The machine measures each cutter by touching it down on a small sensor beside the table. The sensor needs a mount on the bed's side beam.

Heights are from the beam's top, and distances from the sensor's axis.
- Beam: steel tube, 10 mm wall, flat here.
- Sensor: 36 mm round and 36 mm high, with an M8 stud 10 mm long underneath.
- Table: its edge is 22 mm away on one side, its top 45 mm up.
- Rail guard: a steel sheet, 23 mm away on the other side.
- The collet nut, at its lowest, is 50 mm up. Even a cutter that sticks out only a few millimetres must reach the sensor.

The touch is a few newtons. Oil mist gets everywhere and should stay out of the beam. One per machine, 20 a year.

Height decides this piece. On the bare beam the sensor's face would be 36 mm up, 14 mm below the lowest collet nut, and short cutters would never touch it. A 12 mm pad brings the face to 48 mm: 3 mm over the table and 2 mm under the nut.

The same 12 mm takes the 10 mm stud, so the beam's wall needs no hole and mist stays out. The M8 thread goes right through the pad, and the beam closes it from below.

In plan it is 40 mm square, 2 mm more than the sensor all round, with 2 mm left to the table and 3 mm to the guard. I saw it from S235 flat bar, tap it, tumble the edges and weld it on. The touch force is too small to matter.

The model, in FreeCAD:

```python
"""Setter pad."""

import FreeCAD as App
import Part
from FreeCAD import Vector

UP = Vector(0, 0, 1)


def holes(shape, points, way, d, depth):
    """Plain holes into the face that looks along way."""
    for point in points:
        shape = shape.cut(Part.makeCylinder(d / 2, depth, point, -way))
    return shape


pad = Part.makeBox(40, 40, 12, Vector(-20, -20, 0))
pad = holes(pad, [Vector(0, 0, 12)], UP, 8, 12)

result = pad
Part.show(result)
```
